In a robotic mower the blade motor hangs in a round cup that the owner raises and lowers by 40 mm. This part closes the ring-shaped opening between cup and chassis against grass and splashes (IP44).

- Upper seat, on the chassis: a flat ring facing up, 100 mm inside and 107 mm outside. A clamp leaves 1.6 mm above it.
- The chassis wall goes on down from there for 20 mm, 100 mm across inside.
- Lower seat, on the moving unit: a ring from 58 to 65.5 mm across, also with 1.6 mm between its clamping faces.
- The lower seat is 37.6 mm below the upper one at the top of the stroke, and 77.6 mm at the bottom.
- The cup inside is up to 68 mm across, and must not be rubbed.
- The height knob is turned by hand, so the part must move easily.
- Mulch, water, frost and summer heat.

10,000 a year.

EPDM stays soft in frost and isn't harmed by water or weather, so the part is pressed from it in one piece, with both seals moulded on.

It is moulded 57.6 mm long between the seats, the middle of the stroke, so it only has to give 20 mm each way. Five folds run between 72 and 92 mm inside diameter. That clears the 68 mm cup, and the crests, 96.4 mm outside, clear the 100 mm wall. Laid out straight, the folds' flanks would measure about 106 mm, so at 77.6 mm they still unfold rather than stretch. Measured square to the flank, the wall is about 1.2 mm, which bends easily.

Each end has a flat lip of 1.55 mm with a bead that stands 0.5 mm above it. In the 1.6 mm clamp the bead is squashed nearly flush and seals, while the lip isn't crushed.

The part is stripped off its core, which leaves through the wide upper end. Only the folds' 72 mm waists then stretch over 92 mm, or by 28%, which this rubber bears.

The model, in OpenSCAD:

```openscad
// Bellows.

$fn = 180;

CASE_WALL = 3.5;
CUT_SET = 40;
CUP_FLOOR = 24;
CUP_OD = 68;
CHIMNEY_D = 100;
CHIMNEY_Z = 120;
BELLOWS_LIP = 1.55;
BELLOWS_BEAD = 2.05;
BELLOWS_SQUEEZED = 1.6;
FOLDS = 5;
eps = 0.01;

// The bellows' inside and outside from the bottom up, as it hangs in the middle of the stroke;
// z is measured up from the ground, with the upper seat at 120.
foot = CUT_SET + CUP_FLOOR - BELLOWS_SQUEEZED;
root = CUP_OD / 2 + 2;
crest = CHIMNEY_D / 2 - 4;
wall = 2.2;
pitch = (CHIMNEY_Z - foot - BELLOWS_LIP) / (2 * FOLDS - 1);
folds = [for (k = [0 : 2 * FOLDS - 1]) [[root, crest][k % 2], foot + BELLOWS_LIP + k * pitch]];
inside = concat(
    [[29.5, foot], [29.5, foot + BELLOWS_LIP]],
    folds,
    [[crest, CHIMNEY_Z + BELLOWS_LIP]]
);
outside = concat(
    [[root + wall, foot]],
    [for (p = folds) [p[0] + wall, p[1]]],
    [[CHIMNEY_D / 2 + 5, CHIMNEY_Z], [CHIMNEY_D / 2 + 5, CHIMNEY_Z + BELLOWS_LIP]]
);

module bead(r, z) {
    polygon([
        [r - 0.9, z + BELLOWS_LIP - eps],
        [r - 0.9, z + BELLOWS_LIP],
        [r - 0.2, z + BELLOWS_BEAD],
        [r + 0.2, z + BELLOWS_BEAD],
        [r + 0.9, z + BELLOWS_LIP],
        [r + 0.9, z + BELLOWS_LIP - eps]
    ]);
}

rotate_extrude() {
    polygon(concat(outside, [for (i = [len(inside) - 1 : -1 : 0]) inside[i]]));
    // a sealing bead on each lip
    bead(inside[0][0] + 1.7, foot);
    bead((CHIMNEY_D + CASE_WALL) / 2, CHIMNEY_Z);
}
```
